- Carries a camera between two upright tubes that hang from the tilt axis. To balance the camera it is moved up and down them by hand, without tools, and then locked.
- Datum: midway between the tubes.
- Tubes: 16 across, 225 apart, free from 43 to 121 below the tilt axis.
- On top: a camera shelf, with two M4 at x = -3.5 and 10.5. A groove in it, 13.2 wide and 1 deep, rides on the bar to keep the lens square.
- Underneath: a sensor unit, with two M3 at x = -25.5 and 34.5.
- An SMA aerial hangs at x = -83.5. Its thread is 11 long and fits a 6.5 hole, with a nut and a plug from above.
- Load: 210 N at the middle in a hard landing.
- 40 a year, outdoors.

Moving by hand and then holding fast suggests a split clamp at each end. The eyes are bored 16.15 for the 16 mm tubes and slit by 1.5. An M4 clamping lever draws each pair of ears together: the front half has a clear hole, the rear half the thread. A height of 22 gives the clamps a long grip, so the bar does not tip while it slides.

The bar is milled from 6061 and 13 wide, to fit the shelf's groove. Its middle stays solid for the M4 and M3 threads. On both sides pockets from the rear leave a channel with 2.5 walls. At the pocket's edge the landing gives 105 N x 80 mm, and over 658 mm³ that is 13 MPa.

The aerial stands in the floor of one pocket, 2.5 thick. A 10 mm opening above it lets the plug reach the thread.

CAD program (FreeCAD, mm):

```python
"""Crossbar."""

import FreeCAD as App
import Part
from FreeCAD import Vector

PITCH = {2: 0.4, 3: 0.5, 4: 0.7, 5: 0.8, 6: 1.0, 8: 1.25}  # ISO metric coarse
CLEAR = {2: 2.4, 3: 3.4, 4: 4.5, 5: 5.5, 6: 6.6, 8: 8.4}
CRADLE_X = -12.5
CRADLE_SPAN = 225
CRADLE_POST_D = 16
CROSSBAR_H = 22
CROSSBAR_T = 13
CLAMP_EYE_D = 22
CLAMP_EAR = 18.5
CLAMP_SCREW = 13.5
CLAMP_EAR_T = 15
CLAMP_SLIT = 1.5
CLAMP_BORE, CROSSBAR_SKIN = CRADLE_POST_D + 0.15, 2.5
X_LENS, X_SENSOR, X_ANTENNA, SENSOR_SCREW_PITCH, SMA_HOLE = -9, -8, -96, 60, 6.5
SMA_WELL_D = 10
SHELF_SCREW_PITCH = 14
UP, DOWN, BACK = Vector(0, 0, 1), Vector(0, 0, -1), Vector(0, 1, 0)


def rounded(length, width, height, radius, corner):
    """A box with its edges along y rounded."""
    box = Part.makeBox(length, width, height, corner)
    return box.makeFillet(radius, [e for e in box.Edges if e.BoundBox.YLength > width / 2])


def holes(shape, points, direction, d, depth):
    for p in points:
        shape = shape.cut(Part.makeCylinder(d / 2, depth, p, direction))
    return shape


def tapped(shape, points, direction, m, depth):
    """Blind threads, with the tap drill three pitches deeper."""
    shape = holes(shape, points, direction, m, depth)
    return holes(shape, points, direction, m - PITCH[m], depth + 3 * PITCH[m])


CLAMP_EYES = [Vector(side * CRADLE_SPAN / 2, 0, CROSSBAR_H / 2) for side in (1, -1)]
CLAMP_SCREWS = [Vector(side * (CRADLE_SPAN / 2 + CLAMP_SCREW), -CLAMP_EAR_T / 2, 0) for side in (1, -1)]
SHELF_SCREWS = [Vector(X_LENS - CRADLE_X + side * SHELF_SCREW_PITCH / 2, 0, CROSSBAR_H / 2) for side in (1, -1)]
SENSOR_SCREWS = [Vector(X_SENSOR - CRADLE_X + side * SENSOR_SCREW_PITCH / 2, 0, -CROSSBAR_H / 2) for side in (1, -1)]
ANTENNA = [Vector(X_ANTENNA - CRADLE_X, 0, CROSSBAR_H / 2)]


def crossbar_body():
    body = Part.makeBox(CRADLE_SPAN, CROSSBAR_T, CROSSBAR_H, Vector(-CRADLE_SPAN / 2, -CROSSBAR_T / 2, -CROSSBAR_H / 2))
    eyes = [Part.makeCylinder(CLAMP_EYE_D / 2, CROSSBAR_H, p, DOWN) for p in CLAMP_EYES]
    ears = [
        Part.makeBox(CLAMP_EAR, CLAMP_EAR_T, CROSSBAR_H, Vector(x, -CLAMP_EAR_T / 2, -CROSSBAR_H / 2))
        for x in (CRADLE_SPAN / 2, -CRADLE_SPAN / 2 - CLAMP_EAR)
    ]
    body = body.multiFuse(eyes + ears).removeSplitter()
    corners = [
        e for e in body.Edges
        if e.BoundBox.ZLength > CROSSBAR_H / 2
        and 1 < abs(CRADLE_SPAN / 2 - abs(e.CenterOfMass.x)) < CLAMP_EYE_D / 2
        and abs(e.CenterOfMass.y) > 1
    ]
    return body.makeFillet(4.5, corners)


bar = crossbar_body()
bar = holes(bar, CLAMP_EYES, DOWN, CLAMP_BORE, CROSSBAR_H)
for x in (CRADLE_SPAN / 2, -CRADLE_SPAN / 2 - 2 * CLAMP_EAR):
    # split clamps: the bar slides on the posts to balance the tilt axis
    bar = bar.cut(Part.makeBox(2 * CLAMP_EAR, CLAMP_SLIT, CROSSBAR_H, Vector(x, -CLAMP_SLIT / 2, -CROSSBAR_H / 2)))
for at, length in ((-63.5, 61), (68, 54)):
    corner = Vector(at - length / 2, CROSSBAR_SKIN - CROSSBAR_T / 2, CROSSBAR_SKIN - CROSSBAR_H / 2)
    bar = bar.cut(rounded(length, CROSSBAR_T, CROSSBAR_H - 2 * CROSSBAR_SKIN, 4.5, corner))
bar = holes(bar, CLAMP_SCREWS, BACK, 4, CLAMP_EAR_T)
bar = holes(bar, CLAMP_SCREWS, BACK, CLEAR[4], CLAMP_EAR_T / 2)
bar = tapped(bar, SHELF_SCREWS, DOWN, 4, 9)
bar = tapped(bar, SENSOR_SCREWS, UP, 3, 8)
bar = holes(bar, ANTENNA, DOWN, SMA_HOLE, CROSSBAR_H)  # SMA bulkhead
bar = holes(bar, ANTENNA, DOWN, SMA_WELL_D, CROSSBAR_H - CROSSBAR_SKIN)

result = bar.removeSplitter()
Part.show(result)
```
